In the larger joints of a robot arm, the thin steel cup of a strain wave gear is screwed to the output hub. We need the piece that goes under the screw heads, inside the greased gear. Two per arm, 400 a year.

The cup's boss is 32 mm across and 4 mm thick. A 16 mm centring nose on the hub comes through its middle. On a 26 mm circle there are twelve equal places. Ten take M3 × 16 cap screws, tightened to 3 kN each. The other two, opposite each other, hold 3 mm dowels, tight in the hub and loose in the cup, that must never work out backwards into the gear.

Ahead of the boss the screws pass another 5 mm of rings and shims before they reach the hub's thread. The joint carries up to 107 N·m, all through this clamped stack.

The ring has two jobs: to spread the screws' force over the boss and to shut the dowels in. It therefore has ten 3.4 mm holes and plain metal at the two dowel places.

Each head presses with 3,000 / 14.7 = 204 MPa on the ring, so I use steel. Stainless 304 sheet needs no plating that could flake into the grease. The part is flat, and laser cutting gives it its whole shape.

At 1 mm thick it leaves 16 − 1 − 4 − 5 = 6 mm of each screw in the hub, two diameters. The outside matches the boss at 32 mm, which leaves 1.3 mm beyond the holes. The bore is 16.3 mm: the nose must centre the cup, so the ring stays clear of it.

CAD program (build123d, mm):

```python
"""Clamp ring 20."""

import math
from dataclasses import dataclass
from build123d import *

CLEAR = {2.5: 2.9, 3: 3.4, 5: 5.5, 8: 9}


@dataclass(frozen=True)
class Size:
    name: str
    frame: str  # sizes of one frame share their output pieces and end plate
    flange: float
    body: float
    hub: float
    seal: float
    out_pcd: float
    out_n: int
    shoulder: float
    ring_bore: float  # crossed roller bearing
    ring_od: float
    ring_pitch: float
    spline_od: float  # strain wave set
    spline_w: float
    spline_pcd: float
    teeth_d: float
    cup: float
    boss: float
    boss_t: float
    nose: float
    boss_pcd: float
    boss_n: int  # the set is ordered with this many holes in its flexspline's boss; two of them are reamed for dowels
    boss_screw: int
    tie_screw: int  # holds the circular spline to the gear housing
    long_screw: int  # holds the motor to both
    stator: float  # frameless motor
    stack: float
    overhang: float
    stator_bore: float
    rim: float
    rotor_bore: float
    motor_nm: float
    discs: int  # brake
    brake_nm: float
    brake_screw: int
    rated: int
    peak: int

    mount_pcd = property(lambda s: (s.flange + s.body) / 2)
    cap_pcd = property(lambda s: s.ring_od + 7)
    dowel_at = property(lambda s: polar(s.mount_pcd, [DOWEL_TURN]))
    plate_pcd = property(lambda s: (s.stator + s.body) / 2)
    motor_at = property(lambda s: CUP_AT + s.cup)
    spline_at = property(lambda s: s.motor_at - s.spline_w)
    tie_thread = property(lambda s: s.long_screw + 1 - END_T - s.motor_l - s.spline_w)
    cap_bore = property(lambda s: s.ring_od - 2 * RING_LAND)
    cam_t = property(lambda s: s.spline_w - 2)
    motor_l = property(lambda s: STACK_AT + s.stack + 6)
    brake_at = property(lambda s: s.motor_at + s.motor_l + END_T)
    brake_more = property(lambda s: SECOND_DISC * (s.discs - 1))
    brake_grip = property(lambda s: s.brake_screw - 5)
    rear_at = property(lambda s: s.brake_at + s.brake_more)  # encoders and board are measured from here
    board_at = property(lambda s: s.rear_at + STANDOFF)
    o_ring = property(lambda s: s.spline_pcd - 10)
    winding_room = property(lambda s: s.stator - 2 * s.rim + 1.2)
    brake_seat = property(lambda s: s.motor_l + END_T + s.brake_more + BRAKE_HUB_L + 0.5)  # where the shaft's rear flats end, behind the spline


LARGE = Size("20", "20", flange=84, body=72, hub=50, seal=58, out_pcd=44, out_n=12, shoulder=48, ring_bore=40, ring_od=65, ring_pitch=52,
             spline_od=70, spline_w=7.5, spline_pcd=62, teeth_d=50.8, cup=28.8, boss=32, boss_t=4, nose=16, boss_pcd=26, boss_n=12, boss_screw=16, tie_screw=14, long_screw=55,
             stator=57, stack=20, overhang=4, stator_bore=41, rim=1.8, rotor_bore=31, motor_nm=0.85, discs=2, brake_nm=0.75, brake_screw=20, rated=52, peak=107)
RING_LAND = 4
CUP_AT = 21
CLAMP_T = 1
RING_PLAY = 0.3
MOUNT_N = 8
DOWEL_TURN = 90 / MOUNT_N  # the module's dowel lies between a cap screw and a mounting screw
STACK_AT = 10.5
END_T = 4.5
BRAKE_HUB_L = 4
SECOND_DISC = 7
STANDOFF = 18


def polar(diameter, angles):
    return [(diameter / 2 * math.cos(math.radians(a)), diameter / 2 * math.sin(math.radians(a))) for a in angles]


def circle_of(diameter, count, start=None):
    """A bolt circle. Unless a start angle is given, it straddles the x axis."""
    return polar(diameter, [(180 / count if start is None else start) + 360 / count * k for k in range(count)])


def boss_pins(s):
    return circle_of(s.boss_pcd, s.boss_n)[::s.boss_n // 2]


def boss_screws(s):
    return [at for at in circle_of(s.boss_pcd, s.boss_n) if at not in boss_pins(s)]


s = LARGE
s = s
thickness = CLAMP_T
holes = boss_screws(s)

with BuildPart() as ring:
    with BuildSketch():
        Circle(s.boss / 2)
        Circle((s.nose + RING_PLAY) / 2, mode=Mode.SUBTRACT)
        with Locations(*holes):
            Circle(CLEAR[3] / 2, mode=Mode.SUBTRACT)
    extrude(amount=thickness)

result = ring.part
```
